This part closes the bottom of an air cylinder and holds its fixed cam shaft. Measure heights from the cylinder's mounting face, which sits on a flat plate, so nothing may stand below it. The body has a 49 mm recess, 5.5 deep, then a 33 mm bore to seal against. Six M3 cap screws enter it on a 40 mm circle, the first 30° from the x axis.

The cam has a 16 mm foot up to 7.5 and a 13 mm neck up to 14.5. An O-ring in the foot, at 4, seals against this part. A 3 × 20 mm cross pin at 11.5, lying 50° from x toward y, fixes its angle. The piston comes to rest at 15 with up to 603 N, and release air enters beside it at about 13.5. The cam passes on 5.9 N m and 804 N of forward thrust. Proof pressure is 15 bar. 2,000 a year.

Everything but the screw and pin holes is round, so it is turned from 6061-T6 bar, counterbored on the mill, cross-drilled in a jig and anodised.

The cover's plate starts 0.2 mm above the mounting face, inside the recess. Counterbores to 3.5 mm sink the 3 mm screw heads half a millimetre. Proof pressure over the 33 mm bore is 1.28 kN, or 214 N a screw. A spigot to 9.5 mm carries the O-ring groove inside the screw circle.

Above it a 21 mm boss rises to 15 mm. It takes in the whole length of the 20 mm pin and stops the piston, and it leaves a 6 mm ring of room for the release air. The cam's seat is stepped from 16 to 13 mm, so forward thrust bears on the step and not on the pin. The pin hole's angle sets where the cam points, but only with the cover the right way round: its six even screws also let it in 60° out. So it goes in with the piston down on the boss and a flat of the rod's end facing the side of the body with the air ports.

The model, in CadQuery:

```python
"""Rear cover."""

import math
import cadquery as cq

SWING = 90  # degrees that the cam turns the piston rod
EDGE = 0.3  # broken edges
CHAMFER = 0.5
RECESS_D = 49
RECESS_Z = 5.5
MOUTH_D = 33
SUNK = 0.2  # cover and cam foot start this far above the mounting face, inside the recess
COVER_D = RECESS_D - 0.2
SCREW_COUNT, SCREW_CIRCLE, SCREW_START = 6, 40, 30
SCREW_BORE_D, SCREW_SEAT_Z = 6.2, 3.5
SCREW_CLEAR_D = 3.4
SPIGOT_D, SPIGOT_Z = MOUTH_D - 0.05, 9.5
BOSS_D, BOSS_Z = 21, 15  # holds the cam pin and stops the piston
CORD_DEPTH = 1.2
CORD_W = 2
COVER_RING_Z = 7.5
FOOT_D = 16
FOOT_Z = 7.5
NECK_D = 13
PIN_D = 3
CAM_PIN_Z = 11.5
ARM_SET = 5  # degrees by which the clamped rod is turned from the body's axes; the pin lies half the swing further
CAM_SET = ARM_SET + SWING / 2


def half_section(*points):
    """A closed outline of (radius, z) points, to revolve about z."""
    return cq.Workplane("XZ").polyline(points).close()


def cord_groove(bore, z):
    """The section of an O-ring's groove in a spigot that fits this bore."""
    inner, low, high = bore / 2 - CORD_DEPTH, z - CORD_W / 2, z + CORD_W / 2
    return half_section((inner, low), (bore / 2, low), (bore / 2, high), (inner, high))


cover = half_section(
    (FOOT_D / 2 + EDGE, SUNK), (COVER_D / 2 - EDGE, SUNK), (COVER_D / 2, SUNK + EDGE),  # plate
    (COVER_D / 2, RECESS_Z - CHAMFER), (COVER_D / 2 - CHAMFER, RECESS_Z),
    (SPIGOT_D / 2, RECESS_Z), (SPIGOT_D / 2, SPIGOT_Z - EDGE), (SPIGOT_D / 2 - EDGE, SPIGOT_Z),  # spigot
    (BOSS_D / 2, SPIGOT_Z), (BOSS_D / 2, BOSS_Z - EDGE), (BOSS_D / 2 - EDGE, BOSS_Z),  # boss
    (NECK_D / 2, BOSS_Z), (NECK_D / 2, FOOT_Z + EDGE), (NECK_D / 2 + EDGE, FOOT_Z),  # the cam's stepped seat
    (FOOT_D / 2, FOOT_Z), (FOOT_D / 2, SUNK + EDGE * math.sqrt(3)),
).revolve(360, (0, 0, 0), (0, 1, 0))
cover = cover.cut(cord_groove(MOUTH_D, COVER_RING_Z).revolve(360, (0, 0, 0), (0, 1, 0)))
cover = (
    cover.copyWorkplane(cq.Workplane("YX", origin=(0, 0, SUNK)))
    .polarArray(SCREW_CIRCLE / 2, 90 - SCREW_START, 360, SCREW_COUNT)
    .cboreHole(SCREW_CLEAR_D, SCREW_BORE_D, SCREW_SEAT_Z - SUNK, RECESS_Z)
)
cam_pin = (
    cq.Workplane("YZ", origin=(0, 0, CAM_PIN_Z))
    .circle(PIN_D / 2)
    .extrude((BOSS_D + 1) / 2, both=True)
    .rotate((0, 0, 0), (0, 0, 1), CAM_SET)
)
cover = cover.cut(cam_pin)

result = cover
```
